- Carries the rotor and brake hub of a stepper motor and drives the machine. Datum: flange face z = 0, z rearward.
- Output: 12 h6, out to z = -30; key DIN 6885 A 4 x 4 x 18, starting 3 mm from the tip.
- Bearings, 12 mm bore: z = 4 to 14 and 114 to 124. A DIN 471 12 x 1 ring sits ahead of the front one.
- Rotor: caps with 15 mm bore, z = 22.5 to 105.5, clocked by one 3 x 3 x 88 key. They and the rear bearing go on from the rear.
- The rotor's ring magnets are magnetised along the axis; the shaft must not carry their flux.
- Brake hub: 10 mm bore, z = 172.8 to 181.8, key 3 x 3 x 8. The rotor is later pressed home by the shaft's rear end, not by the hub.
- Nothing beyond z = 185.5.
- 4 N m, 3,000 rpm, 110 N radial at z = -15, 175 N pull.
- Yearly need: 5,000.

Magnets sit round this shaft, so it must be non-magnetic: stainless 303, which also turns freely. It is turned between centres, its keyways are milled, and the seats are ground.

A 17.5 mm collar between front bearing and rotor stops both. Behind it the diameters only fall: 15.02 for the caps, 12.005 for the bearing, 11.5, then 10.02 for the hub. So these parts slide on from the rear and grip only at their own seats. Behind the caps' seat the shaft is 14.9 mm, where a cap finds its key while still loose; a 1 mm taper then leads it on.

The tail ends 1 mm past the hub, so a press touches the shaft alone. Undercuts 0.2 mm deep let the wheel run out at each ground shoulder.

The output keyway is 2.5 mm deep and leaves a 9.5 mm core: 4,000/(π x 9.5³/16) = 24 MPa at 4 N m, which is low for this steel.

CAD program (build123d, mm):

```python
"""Shaft."""

from math import radians, tan
from build123d import *

CHAMFER = 0.5
FRONT_L = 18
FRONT_WALL = 4
BEARING_ID = 12
BEARING_W = 10
STACK_L = 92
SECTIONS = 3
CAP_L = 12
CAP_BORE = 15
MAGNET_T = 4
MAGNET_SUNK = 1
SPACER_T = 2.5
SECTION_L = 2 * CAP_L + MAGNET_T - 2 * MAGNET_SUNK
ROTOR_L = SECTIONS * SECTION_L + (SECTIONS - 1) * SPACER_T
SHAFT_OUT, SHAFT_D = 30, 11.99           # 12 h6
KEY_W, KEY_L, KEY_FROM_TIP, KEYWAY_DEPTH = 4, 18, 3, 2.5   # DIN 6885 A
JOURNAL_D, COLLAR_D, ROTOR_SEAT_D = 12.005, 17.5, 15.02    # bearing seats 12 k5; the caps' seat is 0.02 tight
ROTOR_LEAD_D, ROTOR_LEAD_TAPER = 14.9, 1   # a cap slides on this and finds its key; a taper leads it onto its seat
TAIL_D, HUB_SEAT_D, SHAFT_END = 11.5, 10.02, 1             # the hub's seat 10 p6
SMALL_KEY_W, SMALL_KEYWAY_DEPTH, HUB_KEY_L, ROTOR_KEY_L = 3, 1.8, 8, 88   # DIN 6885 A
ROTOR_KEY_FROM_COLLAR = 1.5
KEY_GRIP = 0.02                          # keyways P9
GROOVE_W = 1.1
FRONT_GROOVE_D = 11.5
UNDERCUT, CENTRE_DEPTH = 0.2, 2          # at ground shoulders; centre holes in both ends
REAR_L, HOUSING_L, COVER_T = 19.5, 37.5, 6
REAR_BEARING_IN = 4
BRAKE_FLANGE_T = 3.5
DISC_T = 3.5
HUB_L = 9
HUB_BORE = 10
HUB_PAST = 1.8
Z_STATOR = FRONT_L
Z_REAR = Z_STATOR + STACK_L
Z_HOUSING = Z_REAR + REAR_L
Z_COVER = Z_HOUSING + HOUSING_L
Z_BRAKE = Z_COVER + COVER_T
Z_DISC = Z_BRAKE + BRAKE_FLANGE_T
Z_ARMATURE = Z_DISC + DISC_T
Z_HUB_END = Z_ARMATURE + HUB_PAST
Z_HUB = Z_HUB_END - HUB_L
Z_FRONT_BEARING = FRONT_WALL
Z_REAR_BEARING = Z_REAR + REAR_BEARING_IN
Z_ROTOR = Z_STATOR + (STACK_L - ROTOR_L) / 2
Z_ROTOR_LEAD = Z_ROTOR + ROTOR_L + CHAMFER
Z_KEY = -SHAFT_OUT + KEY_FROM_TIP + KEY_L / 2
Z_HUB_KEY = Z_HUB + HUB_L / 2
Z_ROTOR_KEY = Z_ROTOR + ROTOR_KEY_FROM_COLLAR + ROTOR_KEY_L / 2


def lean(depth, angle):
    return depth * tan(radians(angle))


def outline(corners):
    """A face from corners (x, y) or (x, y, radius)."""
    with BuildSketch() as face:
        with BuildLine():
            FilletPolyline([c[:2] for c in corners], radius=[c[2] if len(c) > 2 else 0 for c in corners], close=True)
        make_face()
    return face.sketch


def turned(profile):
    """A solid of revolution about z from corners (r, z) or (r, z, radius)."""
    with BuildPart() as solid:
        with BuildSketch(Plane.XZ):
            add(outline(profile))
        revolve(axis=Axis.Z)
    return solid.part


def shaft_profile():
    """(r, z) from the tip to the tail, with the ring's groove and undercuts at the ground shoulders."""
    tip, end, c = -SHAFT_OUT, Z_HUB_END + SHAFT_END, CHAMFER
    out, journal, collar, seat, lead, tail, hub = (d / 2 for d in (SHAFT_D, JOURNAL_D, COLLAR_D, ROTOR_SEAT_D, ROTOR_LEAD_D, TAIL_D, HUB_SEAT_D))
    shoulder, tail_start = Z_FRONT_BEARING + BEARING_W, Z_REAR_BEARING + BEARING_W + c

    def groove(r, z):
        return [(r, z), (r, z + GROOVE_W)]

    return [(0, tip + CENTRE_DEPTH), (lean(CENTRE_DEPTH, 30), tip), (out - c, tip), (out, tip + c), (out, Z_FRONT_BEARING - GROOVE_W), *groove(FRONT_GROOVE_D / 2, Z_FRONT_BEARING - GROOVE_W),
            (journal, Z_FRONT_BEARING), (journal, shoulder - GROOVE_W), *groove(journal - UNDERCUT, shoulder - GROOVE_W),
            (collar, shoulder), (collar, Z_ROTOR), *groove(seat - UNDERCUT, Z_ROTOR), (seat, Z_ROTOR + GROOVE_W),
            (seat, Z_ROTOR_LEAD), (lead, Z_ROTOR_LEAD + ROTOR_LEAD_TAPER), (lead, Z_REAR_BEARING - 2 * c), (seat - c, Z_REAR_BEARING), *groove(journal - UNDERCUT, Z_REAR_BEARING),
            (journal, Z_REAR_BEARING + GROOVE_W), (journal, tail_start), (tail, tail_start + 2 * c), (tail, Z_HUB),
            *groove(hub - UNDERCUT, Z_HUB), (hub, Z_HUB + GROOVE_W), (hub, end - c), (hub - c, end),
            (lean(CENTRE_DEPTH, 30), end), (0, end - CENTRE_DEPTH)]


KEYWAYS = [(Z_KEY, KEY_L, KEY_W - KEY_GRIP, BEARING_ID / 2 - KEYWAY_DEPTH),
           (Z_HUB_KEY, HUB_KEY_L, SMALL_KEY_W - KEY_GRIP, HUB_BORE / 2 - SMALL_KEYWAY_DEPTH),
           (Z_ROTOR_KEY, ROTOR_KEY_L, SMALL_KEY_W - KEY_GRIP, CAP_BORE / 2 - SMALL_KEYWAY_DEPTH)]

with BuildPart() as shaft:
    add(turned(shaft_profile()))
    for z, length, width, floor in KEYWAYS:
        with BuildSketch(Plane((0, floor, z), x_dir=(0, 0, 1), z_dir=(0, 1, 0))):
            SlotOverall(length, width)
        extrude(amount=width, mode=Mode.SUBTRACT)

result = shaft.part
```
